The flange closes a gearbox, holds the output shaft's bearings and bolts to the customer's machine. z = 0 is the mounting face, plus toward the machine.

- Machine: 3 mm plate, 22 mm centring hole, four M4 screws on a 31 mm pitch circle.
- Ring gear: end face at z = −6, 42 mm outside, with a seat 35.5 mm across and 5.1 mm deep. Four M3 cone-point screws (90°) come in through it at z = −8.6, a quarter turn apart, to a radius of 16.7 mm.
- Two bearings, 19 mm outside and 5 mm wide, at z −11 to 0, with a spring ring 19.6 mm across and 1 mm thick between their outer rings. The rear one goes in from behind, the front one from the front. The shaft must not rock in them.
- A circlip on the shaft stays below z = 1.3.

Loads: 15 N m, 150 N sideways at z = 10, 80 N along the shaft. It may run 45 K warm. 20,000 a year.

Bearings and ring must share one axis, so bore and spigot are turned in one chucking, from 6061-T6 bar.

The bore runs right through at 19.02 mm. A light press fit would not last: 45 K warmer, aluminium grows about 0.01 mm more than the steel rings. The 0.02 mm is room for retaining compound, which holds hot or cold. A groove 19.6 mm across and 1.1 mm wide takes the spring ring.

The boss is 21.98 mm across and 2 mm high, leaving 1.5 mm of wall, and it shelters the circlip. The rim is 42 mm across and 6 mm thick. The spigot is 35.48 mm by 5 mm, with four conical seats 0.05 mm nearer the shoulder than the screws, which so draw the joint shut.

The M4 threads are 6 mm deep. Their 7.5 mm drillings run into the spigot, 0.6 mm from its outside. I accept that, as the ring backs it there.

The part in FreeCAD (millimetres):

```python
"""Output flange. Here z = 0 is the ring gear's end face, and the mounting face lies at z = 6."""

from math import radians, tan
import FreeCAD as App
import Part
from FreeCAD import Vector

SLIP = 0.02  # spigots, H7/h6
BOND = 0.02  # for retaining compound round the output bearings' outer rings
DRILL_POINT = 118
EDGE = 0.3
STRIP = 0.5  # laminations
REAR_L = 9
FRONT_L = 8.5
STATOR_COUNT = 34
STACK = STATOR_COUNT * STRIP  # height of the motor's stator
PLATE_T = 2
ADAPTER_T = 7.5
RING_D, RING_L = 42, 31
SPIGOT_D = 35.5
SPIGOT_L = 5
SET_Z = 2.6
SET_SUNK = 0.3
SET_L, SET_POINT, SET_PILOT, SET_PILOT_DEPTH = 4, 0.75, 1, 1.2  # ISO 4027 cone points, and the pilots of their seats
SET_DRAW = 0.05  # the seats lie nearer the shoulder than the screws, which so draw the joint shut
FLANGE_T, BOSS_D, BOSS_H = 6, 22, 2
MOUNT_PCD, MOUNT_D, MOUNT_SINK = 31, 4, 4.4  # four M4 for the machine
MOUNT_THREAD, MOUNT_DRILL, MOUNT_DEPTH = 6, 3.3, 7.5
OUTPUT_BEARING = (10, 19, 5)  # 6800
SNAP_D = 19.6
SNAP_T = 1
SNAP_GROOVE_W = 1.1
PRELOAD = 0.04  # each inner ring stands so far in from its outer ring: no play, and about 40 N back to back
Z_FRONT = REAR_L + STACK
Z_PLATE = Z_FRONT + FRONT_L
Z_ADAPTER = Z_PLATE + PLATE_T
Z_RING = Z_ADAPTER + ADAPTER_T
Z_FLANGE = Z_RING + RING_L
Z_FACE = Z_FLANGE + FLANGE_T
Z_BEARING = Z_FACE - 2 * OUTPUT_BEARING[2] - SNAP_T
Z_SPACER = Z_BEARING + OUTPUT_BEARING[2]
SNAP_Z = Z_SPACER - PRELOAD - Z_FLANGE
SET_SEAT_D = SET_POINT + 2 * (SET_L + SET_SUNK) - (RING_D - SPIGOT_D)  # the cone where it meets the spigot

ORIGIN = Vector(0, 0, 0)
UP = Vector(0, 0, 1)
DOWN = Vector(0, 0, -1)


def drilled(d, depth):
    """A blind hole with the drill's point, down from z = 0."""
    point = Part.makeCone(d / 2, 0, d / 2 / tan(radians(DRILL_POINT / 2)), Vector(0, 0, -depth), DOWN)
    return Part.makeCylinder(d / 2, depth, ORIGIN, DOWN).fuse(point)


def set_screw_seat():
    """A 90 degree cone with its pilot, down from z = 0."""
    cone_h = (SET_SEAT_D - SET_PILOT) / 2
    cone = Part.makeCone(SET_SEAT_D / 2, SET_PILOT / 2, cone_h, ORIGIN, DOWN)
    return drilled(SET_PILOT, SET_PILOT_DEPTH).fuse(cone)


def edges_at(shape, z):
    """The edges that lie flat at height z."""
    return [e for e in shape.Edges if abs(e.CenterOfMass.z - z) < 1e-5]


def four_round(shape, start):
    """Four copies round the z axis, the first turned by start degrees."""
    return [shape.rotated(ORIGIN, UP, start + 90 * i) for i in range(4)]


top = FLANGE_T + BOSS_H
flange = Part.makeCylinder(RING_D / 2, FLANGE_T)
flange = flange.makeChamfer(EDGE, edges_at(flange, FLANGE_T))
boss = Part.makeCylinder((BOSS_D - SLIP) / 2, top)
spigot = Part.makeCylinder((SPIGOT_D - SLIP) / 2, SPIGOT_L, Vector(0, 0, -SPIGOT_L))
bore = Part.makeCylinder((OUTPUT_BEARING[1] + BOND) / 2, SPIGOT_L + top, Vector(0, 0, -SPIGOT_L))
body = flange.fuse([boss, spigot]).cut(bore).removeSplitter()
body = body.makeChamfer(EDGE, edges_at(body, -SPIGOT_L) + edges_at(body, top))

snap_groove = Part.makeCylinder(SNAP_D / 2, SNAP_GROOVE_W, Vector(0, 0, SNAP_Z))
body = body.cut(snap_groove)

mount = Part.makeCylinder(MOUNT_D / 2, MOUNT_THREAD, ORIGIN, DOWN).fuse([
    Part.makeCone(MOUNT_SINK / 2, 0, MOUNT_SINK / 2, ORIGIN, DOWN),
    drilled(MOUNT_DRILL, MOUNT_DEPTH),
])
mount = mount.translated(Vector(MOUNT_PCD / 2, 0, FLANGE_T))
body = body.cut(four_round(mount, 45))

# four places round the axis, each seat opening outward
seat = set_screw_seat().rotated(ORIGIN, Vector(0, 1, 0), 90)
seat = seat.translated(Vector(SPIGOT_D / 2, 0, SET_DRAW - SET_Z))

result = body.cut(four_round(seat, 0)).removeSplitter()
Part.show(result)
```
